Insulates one slot of a 12 V motor core from the coils wound in it.

- Datum: motor axis and the slot's centreline. Core 21 mm long, bore radius 40 mm.
- Slot: opening 4.3 mm wide; front faces 42.6 mm from the axis; sides 3.5 mm from the centrelines of the teeth at ±15°; bottom 50.3 mm out along each tooth, blended at R30. Corners R0.75, shoe tips R0.5.
- End stops: plastic ledges 1.7 mm beyond the steel at both ends, overhanging the slot's edge by 0.5 mm.
- Wire under tension runs 0.5 mm from the slot's sides and must not rub on the liner.
- A 3 mm needle runs through the opening 18 times while the coils are wound, so the edges there need cover too.
- Nothing may enter the bore.
- Class B, 130 °C.
- Twelve a motor: 600,000 a year.

Polyester film 0.25 mm thick suits class B and takes half of the 0.5 mm between steel and wire, so the wire never rubs on it.

The liner follows the whole slot and turns out through the opening as two lips. These cover the shoe tips, where the needle could drag wire over a stamped edge, and leave it 3.8 mm. They end 40.5 mm from the axis, 0.5 mm short of the bore.

At 24 mm long, the liner stands about 1.5 mm past each end of the steel, which lengthens the creepage path. The ledges are 24.4 mm apart, so 0.4 mm of end play absorbs variation in the stack.

Blanks are cut from strip on a steel-rule die and formed hot over a mandrel, so that the liner keeps its shape and springs out against the slot. No inside bend is tighter than 0.5 mm, twice the film's thickness.

CAD program (build123d, mm):

```python
"""Slot liner."""

from math import cos, radians, sin, tan
from build123d import *

TEETH = 12
PITCH = 360 / TEETH
BORE_D = 80  # ISO 286 H8; 0.5 of air round a 79 mm rotor of 8 poles and 0.55 T
STACK = 21
STEM = 7
SLOT_FRONT = 42.6  # back of the shoes, measured along the slot
SLOT_BACK = 50.3  # inside of the yoke, measured along the tooth
SLOT_OPENING = 4.3
SLOT_CORNER_R, SLOT_BACK_R, SHOE_TIP_R = 0.75, 30, 0.5
FILM = 0.25
LINER_PROUD = 1.5  # creepage past each end of the steel
LINER_LENGTH = STACK + 2 * LINER_PROUD
LIP_END = BORE_D / 2 + 0.5
NEEDLE_WAY = SLOT_OPENING - 2 * FILM  # for a needle 3 wide
COIL_R = 46.7


def slot_corners(inset=0):
    """A slot that lies along x: shoe, tooth root, middle of the yoke, tooth root, shoe."""
    half = radians(PITCH / 2)
    side, front, back = STEM / 2 + inset, SLOT_FRONT + inset, SLOT_BACK - inset
    shoe_y = front * tan(half) - side / cos(half)
    root_x, root_y = back * cos(half) + side * sin(half), back * sin(half) - side * cos(half)
    return [(front, -shoe_y), (root_x, -root_y), (back / cos(half), 0), (root_x, root_y), (front, shoe_y)]


def slot_outline(inset=0):
    with BuildSketch() as slot:
        Polygon(*slot_corners(inset), align=None)
        fillet(slot.vertices().sort_by(Axis.X)[:-1], SLOT_CORNER_R - inset)
        fillet(slot.vertices().sort_by(Axis.X)[-1], SLOT_BACK_R - inset)
    return slot.sketch


def open_slot(inset=0):
    """The slot with its opening to the bore."""
    outline = slot_outline(inset)
    with BuildSketch() as slot:
        add(outline)
        Rectangle(COIL_R, max(SLOT_OPENING - 2 * inset, NEEDLE_WAY), align=(Align.MIN, Align.CENTER))
        fillet(slot.vertices().sort_by_distance((SLOT_FRONT, 0))[:2], SHOE_TIP_R + inset)
    return slot.sketch


outside, inside = open_slot(), open_slot(FILM)
with BuildPart() as liner:
    with BuildSketch():
        add(outside)
        add(inside, mode=Mode.SUBTRACT)
        split(bisect_by=Plane.YZ.offset(LIP_END))
    extrude(amount=LINER_LENGTH)

result = liner.part
```
